Air at up to 1.0 MPa (proof 1.5 MPa) drives this piston 50 mm to and fro in a hard-anodised cylinder. Heights are from its rear end, which strikes the cylinder's floor.

- Bore 25.015 mm, widened to 26 mm at the air inlets. The seal finds full bore only between 3.2 and 6.5 mm.
- Floor: flat out to 23 mm, then a 1.5 mm corner radius. It is thin and should bend little.
- Bought double-acting seal, 25 x 18 x 2.3.
- Stainless rod: 11.97 mm shoulder seated at 7.5 mm, 7.04 mm spigot reaching back from it. The joint must be airtight and never work loose.
- Front stop: a raised ring, 13.4 to 19 mm across, 0.5 mm high.
- Blows of 0.09 J at both ends. Air must reach either face at its stop.
- Side load 23 N near the rear.
- Quantity: 20,000 a year.

The seal has a window of only 3.3 mm, so its groove comes first: 2.5 mm wide, from 3.4 to 5.9 mm, and 18 mm across at the bottom. That leaves the wider land at the rear, where the side load bears: 23 / (24.9 x 2.6) = 0.36 MPa, low enough to run without a wear ring. At 24.9 mm across, the lands have about 0.1 mm of play.

At the rear a pad 18 mm wide and 0.5 mm high takes the blow. It lets air in around it, and its width keeps the load near the edge of the thin floor. The front face stays flat, because the stop there has its own raised ring.

The hole is reamed to 7 H7 for a press fit on the spigot. Its 90° countersink, 10.2 mm wide, takes a riveted head below the pad, so the head never strikes the floor.

The piece is turned from 6061-T6 bar, with front face, lands, groove and hole in one chucking, and gets a trivalent chromate coat.

The model, in CadQuery:

```python
"""Piston."""

import cadquery as cq

BORE = 25
CHAMFER = 0.3
PAD_H = 0.5  # only a raised pad meets at each stop
PISTON_L = 7.5
PISTON_D = BORE - 0.1
PISTON_PAD_D = 18  # wide, so that its blow bends the floor little
PISTON_GROOVE_Z = 3.4  # leaves the wider land at the rear, where the side load bears
PISTON_GROOVE_W = 2.5
PISTON_GROOVE_D = 18
PISTON_HOLE = 7  # reamed H7
RIVET_D = 9.6  # in a 90 degree countersink
RIVET_SUNK = 0.3  # below the pad
COUNTERSINK_D = RIVET_D + 2 * RIVET_SUNK


def make_groove(inner_d, outer_d, z, width):
    """Half section of a square groove, to be revolved about z."""
    return (
        cq.Workplane("XZ")
        .moveTo(inner_d / 2, z)
        .rect((outer_d - inner_d) / 2, width, centered=False)
    )


seal_groove = make_groove(PISTON_GROOVE_D, BORE, PISTON_GROOVE_Z, PISTON_GROOVE_W)

# Stop pad and the two lands
piston = (
    cq.Workplane("XZ")
    .polyline([
        (0, 0),
        (PISTON_PAD_D / 2, 0),
        (PISTON_PAD_D / 2 + PAD_H, PAD_H),
        (PISTON_D / 2 - CHAMFER, PAD_H),
        (PISTON_D / 2, PAD_H + CHAMFER),
        (PISTON_D / 2, PISTON_L),
        (0, PISTON_L),
    ])
    .close()
    .revolve(360, (0, 0, 0), (0, 1, 0))
    .cut(seal_groove.revolve(360, (0, 0, 0), (0, 1, 0)))
)

# Seat for the rod's spigot, countersunk for its rivet head
piston = (
    piston.faces("<Z")
    .workplane(origin=(0, 0, 0))
    .cskHole(PISTON_HOLE, COUNTERSINK_D, 90)
)
piston = piston.faces(">Z").edges().chamfer(CHAMFER)

result = piston
```
